Last gear of a robot vacuum's wheel drive. It turns the axle at 137 rpm, gives 0.26 N·m rated and 1.3 N·m at stall, and locates the axle endways between two bushes.

Datum: lower bush face, z = 0.
- Upper bush face at z 15.1, in a fixed boss 17 mm across.
- Axle: 5.96 mm, with a straight knurl from z 2.6 to 12.6.
- C-ring on the axle, 7 mm across, z 0.3 to 0.9. It can spring off unless something encloses it.
- Driving pinion: 12 teeth, module 1, 20°, shifted +0.3, centre 23.8 mm, z 9.7 to 15.8; reduction 2.92.
- The pinion's own larger wheel comes within 9.4 mm of the axle between z 6.4 and 9.7.
- Yearly need: 200,000.

A reduction of 2.92 from 12 teeth makes 35, and 23.5 + 0.3 = 23.8 mm confirms an unshifted wheel of module 1. At stall the teeth carry 1.3 / 0.0175 = 74 N, or 74 / (5.3 x 0.37) = 38 MPa. Moulded acetal takes that.

The teeth sit at the top of a long hub, 11 mm across, because the neighbouring wheel sweeps the space below them. The hub fills the gap between the bushes with 0.15 mm of float at each end, so it takes thrust both ways.

The bore is 5.94 mm and tight over its top 6 mm only. Below that it opens slightly, which leads the gear on. The knurl does the driving. A 7.4 mm pocket in the foot seats on the C-ring and keeps it shut.

Both faces are recessed to a 2 mm web, and the upper recess also clears the bush's boss. Three gates round the hub fill the rim evenly.

CAD program (build123d, mm):

```python
"""Main gear.

It stands on its hub's lower face: z = 0 here is 0.15 mm above the lower bush's face, the brief's datum.
The levels among the constants are the gearbox's own, in which that bush face lies at 49.8.
"""

from functools import cache
from math import acos, cos, degrees, pi, radians, sin, tan
from build123d import *

STAGES = [(0.6, 12, 30), (0.7, 12, 31), (0.8, 12, 34), (1.0, 12, 35)]
PRESSURE_ANGLE = 20
BACKLASH = 0.12  # modules, in each mesh
WHEEL_LEVELS = [(50.3, 52.6), (53.1, 55.7), (56.2, 59.5), (60, 65.3)]  # faces of gears A, B, C and the main gear
GEAR_WEB = 1.8
GEAR_RIM = 1.8
GATES, GATE_PAD_D, GATE_PAD, GATE_PIP, GATE_R, MAIN_GATE_R = 3, 2.2, 0.15, 0.4, 3.9, 10.2
GEAR_FLOAT = 0.15  # at each end of a hub
PIN_BOSS_TOP = [50.1, 53.5, 55.5]  # tops of the bosses under gears A, B and C
MAIN_HUB_D, MAIN_PRESS, MAIN_SEAT = 11, 0.02, 6  # the bore only centres the gear; the knurl drives it
DRAFT = 1.5
RIB_DRAFT = 0.7
BOX_WALL = 1.8
BOX_FOOT = 48
BOX_FLOOR = BOX_FOOT + BOX_WALL
BUSH_LENGTH = 3.9
LOWER_BUSH, UPPER_BUSH = BOX_FLOOR - BUSH_LENGTH, 64.9
MAIN_HUB_FOOT = LOWER_BUSH + BUSH_LENGTH + GEAR_FLOAT  # the main gear's hub takes the thrust against both bushes
SHAFT_D = 5.96
SHAFT_FOOT = 35.4
GROOVE_AT = 14.7
RING_D = 7
RING_THICKNESS = 0.6
RING_FOOT = SHAFT_FOOT + GROOVE_AT  # the main gear seats on the ring, and the lower bush keeps the ring in the gearbox


def polar(radius, angle, about=(0, 0)):
    return about[0] + radius * cos(radians(angle)), about[1] + radius * sin(radians(angle))


def drafted(sketch, start, end, draft=DRAFT, mode=Mode.ADD):
    """Extrudes a plan from one level to another, narrowing on the way."""
    faces = [Pos(0, 0, start) * face for face in sketch.faces()]
    for face in faces:
        extrude(face if face.normal_at().Z * (end - start) > 0 else -face, abs(end - start), taper=draft, mode=mode)


def boss(at, diameter, start, end, draft=RIB_DRAFT, mode=Mode.ADD):
    """A round boss that narrows from its root at start."""
    plane = Plane((*at, start), z_dir=(0, 0, end - start))
    tip = diameter / 2 - abs(end - start) * tan(radians(draft))
    add(Solid.make_cone(diameter / 2, tip, abs(end - start), plane) if draft else Solid.make_cylinder(tip, abs(end - start), plane), mode=mode)


def cored(at, diameter, mouth, floor, draft=0, lead_in=0):
    """A cored hole, with a lead-in at its mouth."""
    boss(at, diameter, mouth, floor, draft, Mode.SUBTRACT)
    if lead_in:
        boss(at, diameter + 2 * lead_in, mouth, mouth + (1.5 if floor > mouth else -1.5) * lead_in, 45, Mode.SUBTRACT)


def teeth_plan(module, count, shift, first, thinner=0):
    """Involute spur teeth, the first one centred on the angle first; thinner, in modules, comes off their thickness and their tips."""
    pitch, alpha = module * count / 2, radians(PRESSURE_ANGLE)
    base, tip, root = pitch * cos(alpha), pitch + module * (1 + shift - thinner), pitch - module * (1.25 - shift)
    thickness = module * (pi / 2 + 2 * shift * tan(alpha) - BACKLASH / 2 - thinner)

    def half(radius):
        roll = acos(min(base / radius, 1))
        return degrees(thickness / (2 * pitch) + tan(alpha) - alpha - tan(roll) + roll)

    start, step = max(base, root + 0.3 * module), 360 / count
    flank = [start, (start + tip) / 2, tip]
    foot = min(half(start) + degrees(0.15 * module / root), step / 2 - 0.5)
    edges = []
    for angle in (first + k * step for k in range(count)):
        edges += [
            Edge.make_line(polar(root, angle - foot), polar(start, angle - half(start))),
            Edge.make_three_point_arc(*[polar(r, angle - half(r)) for r in flank]),
            Edge.make_three_point_arc(*[polar(tip, angle + way * half(tip)) for way in (-1, 0, 1)]),
            Edge.make_three_point_arc(*[polar(r, angle + half(r)) for r in flank[::-1]]),
            Edge.make_line(polar(start, angle + half(start)), polar(root, angle + foot)),
            Edge.make_three_point_arc(*[polar(root, angle + turn) for turn in (foot, step / 2, step - foot)]),
        ]
    return Face(Wire(edges))


def wheel_plan(stage):
    module, _, count = STAGES[stage]
    return teeth_plan(module, count, 0, 180 + 180 / count)


def rim_bore(stage):
    module, _, count = STAGES[stage]
    return module * (count - 2.5) - 2 * GEAR_RIM


GEAR_FOOT = [top + GEAR_FLOAT for top in PIN_BOSS_TOP]
MAIN_WEB = (WHEEL_LEVELS[3][0] + 0.8 - MAIN_HUB_FOOT, WHEEL_LEVELS[3][0] + 2.8 - MAIN_HUB_FOOT)


def gate_places(stage):
    """Where a stage's wheel is filled: the ends of three pads on its web, outside the thrust faces and sunk so far that a gate's pip touches nothing."""
    if stage < len(GEAR_FOOT):
        radius, level = GATE_R, min(GATE_PIP, WHEEL_LEVELS[stage][1] - GEAR_WEB - GEAR_FOOT[stage] - GATE_PAD)
    else:
        radius, level = MAIN_GATE_R, WHEEL_LEVELS[stage][1] - MAIN_HUB_FOOT - GATE_PIP
    return [(*polar(radius, k * 360 / GATES), level) for k in range(GATES)]


def gate_pads(stage, web):
    for x, y, z in gate_places(stage):
        boss((x, y), GATE_PAD_D, web, z, 3)


@cache
def make_main_gear():
    low, high = (z - MAIN_HUB_FOOT for z in WHEEL_LEVELS[3])
    hub_top = UPPER_BUSH - GEAR_FLOAT - MAIN_HUB_FOOT
    under, over = MAIN_WEB
    with BuildPart() as gear:
        drafted(wheel_plan(3), low, high, 0)
        cored((0, 0), rim_bore(3) - 1, low, under, 2)
        cored((0, 0), rim_bore(3) - 1, high, over, 2)
        boss((0, 0), MAIN_HUB_D + 0.2, under, 0)
        boss((0, 0), MAIN_HUB_D, under, hub_top, DRAFT)
        cored((0, 0), SHAFT_D - MAIN_PRESS, 0, hub_top)
        cored((0, 0), SHAFT_D - MAIN_PRESS + 2 * (hub_top - MAIN_SEAT) * tan(radians(0.5)), 0, hub_top - MAIN_SEAT, 0.5)
        cored((0, 0), RING_D + 0.4, 0, RING_FOOT + RING_THICKNESS - MAIN_HUB_FOOT, 5, 0.2)  # seats on the C-ring and keeps it shut
        gate_pads(3, over)
    return gear.part


result = make_main_gear()
```
